This rail closes either end of a small indoor robot's bonded frame and backs the mounts of two sensor rods. Measure x from its middle and z up from its bottom edge.

- Two side rails, 3 mm thick and 16 mm high, cross it at x = ±128.5. Each ends in an open notch 8 mm deep from its top edge, and this rail drops in from above.
- Its top is level with theirs, at z = 16.
- 1.5 mm panels lie against the bottom edge. They have notches at x = ±96, 12.3 mm long, at least 3.15 mm deep and open outward.
- An insulating block bears on the inner face in each corner. Its M3 screw passes at x = ±116, z = 11.
- A blow on a rod brings 18 N and 2.8 N m to a block, which is also bonded to the side rail.
- The rail must not conduct.
- Overall length at most 300 mm.
- 20 a year; one design for both ends.

The rail has to locate its neighbours without conducting, so it is routed from 3 mm phenolic laminate, which also fits the 3.15 mm notches.

Slots 8 mm deep from the bottom match the notches in the side rails and bring all the edges level. They are 3.3 mm wide, leaving 0.3 mm for the bond. The rail is 268 mm long, so almost 4 mm remains outside each slot. At 260 mm the slots would break out at the ends and hold the side rails on one face only.

Two 12 mm tabs, 1.5 mm long, fill the thickness of the panels. Lead-ins of 0.5 mm start the slots and tabs, and 2 mm reliefs clear the corners a round cutter cannot reach. Plain 3.4 mm holes pass the M3 screws. Everything is symmetrical about the middle, so one part serves both ends.

CAD program (build123d, mm):

```python
"""End rail, drawn flat: x runs along it from its middle, y up from mid-height (the bottom edge, without the tabs, is at y = -8), and z through its thickness."""

from build123d import *

INSIDE = 254
STRIP_T = 3
STRIP_H = 16
HORN = 4  # the end rails stand this far past the side rails
LAP_PLAY = 0.3  # bond line in the laps
RUN_LAP = 6  # deep, in a strip that runs on and is bent there; the strip that ends in it gives up the rest
LAP_LEAD = 0.5  # lead-in on laps and tabs
TAB_W = 12
RELIEF_D = 2  # the router's relief in the corners of laps, tabs and slots
RELIEF_IN = 0.65
SENSOR_RIB_Y = 96.5
MIDDLE_RIB_Y = 7.5
BATTERY_RIB_Y = -71
MOTOR_PLATE_X = 66.5
FLOOR_T = 1.5
SHELF_X = 96  # the tabs lie here too
M3_CLEAR = 3.4
DRIVER_HOLE = 5  # in the side rails, in line with the motor screws
SENSOR_WAY_X = 54
SENSOR_WAY = (11, 5.5)  # passes a JST PH plug of 4 ways, 9.9 x 4.5
BATTERY_WAY_X = 96
MOTOR_WAY_X = 24
MOTOR_WAY = (6.5, 8.5)  # passes a JST XH plug of 2 ways, 5.75 x 7.4
WAY_RISE = 1.5  # the sensor wires pass this far above the middle of a rib
LAP = STRIP_T + LAP_PLAY
RAIL_AT = (INSIDE + STRIP_T) / 2
OUTSIDE = INSIDE + 2 * STRIP_T
TYRE_D = 64
AXLE_Y = (SENSOR_RIB_Y + MIDDLE_RIB_Y) / 2
AXLE_Z = TYRE_D / 2
MOTOR_PILOT_D = 7.2
MOTOR_HOLES = 17
MOTOR_SINK_D = 6.8  # ISO 10642 M3
SOCKET_W = 10
SOCKET_H = 9
SOCKET_SCREW_X = 6  # from the rod's axis
SOCKET_Z = 30.5
ROD_AT = (INSIDE - SOCKET_W) / 2
PANEL_PITCH = 16.5
LAMP_X = [(k - 2) * PANEL_PITCH for k in range(4)]
SWITCH_X = 2 * PANEL_PITCH
LAMP_HOLE = 5.2  # 5 mm LED
SWITCH_HOLE = 6.2  # M6 x 0.75 bush
ENDS, TABS, PLATES = (-RAIL_AT, RAIL_AT), (-SHELF_X, SHELF_X), (-MOTOR_PLATE_X, MOTOR_PLATE_X)
END_LAP = STRIP_H - RUN_LAP
CORNER_LAPS, RIB_LAPS, PLATE_LAPS = dict.fromkeys(ENDS, STRIP_H / 2), dict.fromkeys(ENDS, END_LAP), dict.fromkeys(PLATES, RUN_LAP)
SENSOR_WAYS = [(s * SENSOR_WAY_X, WAY_RISE, *SENSOR_WAY) for s in (-1, 1)]


def outline(length, top=(), bottom=(), tabs=(), holes=(), ways=()):
    return length, dict(top), dict(bottom), tabs, holes, ways


STRIPS = {
    "side rail": outline(OUTSIDE, top={**CORNER_LAPS, SENSOR_RIB_Y: RUN_LAP}, bottom={BATTERY_RIB_Y: RUN_LAP, MIDDLE_RIB_Y: RUN_LAP},
                         holes=[(AXLE_Y + s * MOTOR_HOLES / 2, 0, DRIVER_HOLE) for s in (-1, 1)]),
    "end rail": outline(OUTSIDE + 2 * HORN, bottom=CORNER_LAPS, tabs=TABS, holes=[(s * (ROD_AT - SOCKET_SCREW_X), SOCKET_Z + SOCKET_H / 2 - AXLE_Z, M3_CLEAR) for s in (-1, 1)]),
    "sensor rib": outline(OUTSIDE, bottom={**RIB_LAPS, **PLATE_LAPS}, tabs=TABS, ways=SENSOR_WAYS),
    "middle rib": outline(OUTSIDE, top=RIB_LAPS, bottom=PLATE_LAPS, tabs=TABS, holes=[(x, 0, LAMP_HOLE) for x in LAMP_X] + [(SWITCH_X, 0, SWITCH_HOLE)],
                          ways=SENSOR_WAYS + [(s * MOTOR_WAY_X, 0, *MOTOR_WAY) for s in (-1, 1)]),
    "battery rib": outline(OUTSIDE, top=RIB_LAPS, tabs=TABS, ways=[(s * BATTERY_WAY_X, WAY_RISE, *SENSOR_WAY) for s in (-1, 1)]),
    "motor plate": outline(SENSOR_RIB_Y - MIDDLE_RIB_Y + STRIP_T, top={MIDDLE_RIB_Y - AXLE_Y: END_LAP, SENSOR_RIB_Y - AXLE_Y: END_LAP},
                           holes=[(0, 0, MOTOR_PILOT_D)] + [(s * MOTOR_HOLES / 2, 0, M3_CLEAR) for s in (-1, 1)]),
}
name = "end rail"
countersunk = ()

length, top_laps, bottom_laps, tabs, holes, ways = STRIPS[name]
with BuildPart() as part:
    with BuildSketch() as sketch:
        Rectangle(length, STRIP_H)
        for side, laps in ((1, top_laps), (-1, bottom_laps)):
            for x, depth in laps.items():
                with Locations((x, side * STRIP_H / 2)):
                    Rectangle(LAP, 2 * depth, mode=Mode.SUBTRACT)
                chamfer([v for v in sketch.vertices() if abs(v.X - x) < LAP and abs(v.Y - side * STRIP_H / 2) < 1e-6], LAP_LEAD)
                with Locations([(x + s * (LAP / 2 - RELIEF_IN), side * (STRIP_H / 2 - depth + RELIEF_IN)) for s in (-1, 1) if abs(x + s * LAP / 2) < length / 2]):
                    Circle(RELIEF_D / 2, mode=Mode.SUBTRACT)
        for x in tabs:
            with Locations((x, -STRIP_H / 2)):
                Rectangle(TAB_W, 2 * FLOOR_T)
                with GridLocations(TAB_W + RELIEF_D, 0, 2, 1):
                    Circle(RELIEF_D / 2, mode=Mode.SUBTRACT)
        if tabs:
            chamfer(sketch.vertices().group_by(Axis.Y)[0], LAP_LEAD)
        for x, y, w, h in ways:
            with Locations((x, y)):
                RectangleRounded(w, h, RELIEF_D / 2, mode=Mode.SUBTRACT)
    extrude(amount=STRIP_T)
    for x, y, d in holes:
        with Locations((x, y, STRIP_T)):
            if d in countersunk:
                CounterSinkHole(d / 2, MOTOR_SINK_D / 2, counter_sink_angle=90)
            else:
                Hole(d / 2)

result = part.part
```
